- Joins the two ends of a small beach gantry, and is the track on which its carriage rolls.
- Each end enters a socket 50.4 mm square and 52 mm deep. The socket floors are 2,000 mm apart.
- Rollers run on four flat faces, 50 mm across, along the whole length between the sockets.
- Two level M5 bolts cross each socket on the beam's axis, 22 and 42 mm from its floor.
- Two motor leads run from end to end inside. They come up through the top within 20 mm of each socket floor, with plugs 13.8 × 5.1 mm already fitted.
- Load: a 12 N carriage anywhere along it, plus 15 N from its tool in any direction. Sag at most 2 mm.
- Mass at most 2 kg.
- Salt spray and wet sand.
- One a year.

The sockets and rollers fix a 50 mm square outside, so the wall and the metal are what remain to choose.

- **Material:** 6063-T6 is sold as square tube, stands salt air, and needs only sawing and drilling. Steel of the same section would weigh 4.6 kg.
- **Wall, 1.5 mm:** the second moment is (50⁴ − 47⁴) / 12 = 114,000 mm⁴. With 12 + 15 = 27 N at the middle of 2,000 mm, it sags 27 × 2000³ / (48 × 70,000 × 114,000) = 0.56 mm. Its own weight adds 0.2 mm. The mass is 291 mm² × 2 m × 2.7 g/cm³ = 1.6 kg.
- **Bolt holes:** 5.5 mm, through both side walls.
- **Lead openings:** a 20 mm hole centred 8 mm from each end breaks out through the end. The leads can then be laid into an open notch with their plugs on. Only the top wall is cut.

The model, in FreeCAD:

```python
"""Beam. It runs along y, with its middle at the origin and its top toward +z.

CROSS_BOLT_YS and WIRE_Y count from the outer faces of the housings, the end pieces that hold the sockets. These faces lie 10 mm beyond the socket floors.
"""

import FreeCAD as App
import Part
from FreeCAD import Vector

CLEAR = {2: 2.4, 3: 3.4, 4: 4.5, 5: 5.5, 6: 6.6}
BEAM_S = 50
BEAM_L = 2000
BEAM_WALL = 1.5
BEAM_START = 10  # socket floor and beam's end, from the housing's outer face
SPAN = BEAM_L + 2 * BEAM_START
CROSS_BOLT_YS = (32, 52)
WIRE_Y, WIRE_HOLE_D = 18, 20  # open notch in the tube's top, which passes the motor leads with their plugs
X = Vector(1, 0, 0)
Z = Vector(0, 0, 1)


def bar(size):
    """A square bar of the beam's length, centred on the origin."""
    return Part.makeBox(size, BEAM_L, size, Vector(-size / 2, -BEAM_L / 2, -size / 2))


beam = bar(BEAM_S).cut(bar(BEAM_S - 2 * BEAM_WALL))

holes = []
for side in (-1, 1):
    for y in CROSS_BOLT_YS:
        start = Vector(-BEAM_S / 2, side * (SPAN / 2 - y), 0)
        holes.append(Part.makeCylinder(CLEAR[5] / 2, BEAM_S, start, X))
    centre = Vector(0, side * (SPAN / 2 - WIRE_Y), 0)
    notch = Part.makeCylinder(WIRE_HOLE_D / 2, BEAM_S, centre, Z)
    notch.rotate(centre, Z, side * 90)  # seam in the notch's open side, so its wall stays one face
    holes.append(notch)

result = beam.cut(holes)
Part.show(result)
```
